Make a housing for two ball bearings, each 12 × 32 × 10 mm, that stand side by side and carry one end of a brush roller. It is fixed to the inside of a 4 mm steel end plate, concentric with the plate's 20 mm shaft hole. The roller's hollow end surrounds it: a recess 62 mm in diameter, whose floor is 30 mm from the plate. A 3 mm dust disc on the shaft turns between housing and recess floor. A belt outside the plate pulls the shaft sideways with up to 600 N, 16 mm beyond the plate's inner face. Four go into each machine, 1,200 a year, and they work in carpet dust.

The housing has to fit inside a turning roller, so it is a plain round block, 58 mm in diameter, with 2 mm of air all round. At 24 mm thick it leaves 6 mm for the dust disc and its gaps.

A 32 mm bore, 20 mm deep, takes both bearings in one setting, so they line up. It ends at a shoulder with a 26 mm opening, which holds the outer ring and stays clear of the inner one. The end plate closes the other side, because its 20 mm hole is smaller than the outer ring. No retaining rings are needed.

With the bearing centres 10 mm apart, the outer one carries 600 × 31 / 10 = 1.9 kN at the worst pull.

Aluminium 6061 turns quickly. Three M5 threads on a 22.5 mm radius leave 4 mm of metal both to the bore and to the rim.

The part in FreeCAD (millimetres):

```python
"""Bearing block. z = 0 is its face towards the roller; the end plate's inner face lies at z = 24."""

import math
import FreeCAD as App
import Part
from FreeCAD import Vector

UP = Vector(0, 0, 1)


def ring_of(radius, count, start=0, about=(0, 0)):
    return [(about[0] + radius * math.cos(a), about[1] + radius * math.sin(a)) for a in (math.radians(start + 360 * k / count) for k in range(count))]


def holes(places, d, depth):
    return [Part.makeCylinder(d / 2, depth, place - UP * depth) for place in places]


def blind_holes(places, d, depth):
    """Drilled holes; the drill's point goes on past depth."""
    drill = turned([(0, 0), (d, 0), (d, -depth), (0, -depth - 0.3 * d)])
    return [drill.translated(place) for place in places]


def turned(profile):
    """A body of revolution about z, from its (diameter, z) corners."""
    points = [Vector(d / 2, 0, z) for d, z in profile]
    face = Part.Face(Part.makePolygon(points + points[:1]))
    return face.revolve(Vector(0, 0, 0), UP, 360)


BEARINGS = {"6004": (20, 27, 42, 12), "6201": (12, 18.4, 32, 10)}      # bore, inner ring, outside, width
DECK_X = 238
BLOCK_SCREW_R = 22.5
BLOCK_T = 24
BLOCK_TAP = 14
BLOCK_DRILL = 18
BLOCK_X, BEARING_X = DECK_X - BLOCK_T, DECK_X - 2 * BEARINGS["6201"][3]          # two bearings side by side take the belt's overhung pull
BLOCK_HOLES = [Vector(*q, BLOCK_T) for q in ring_of(BLOCK_SCREW_R, 3, 180)]

shoulder = BEARING_X - BLOCK_X
block = turned([(26, 0), (57, 0), (58, 0.5), (58, BLOCK_T), (33, BLOCK_T), (32, BLOCK_T - 0.5), (32, shoulder), (26, shoulder)])
for tool in holes(BLOCK_HOLES, 5, BLOCK_TAP) + blind_holes(BLOCK_HOLES, 4.2, BLOCK_DRILL):
    block = block.cut(tool)

result = block
Part.show(result)
```
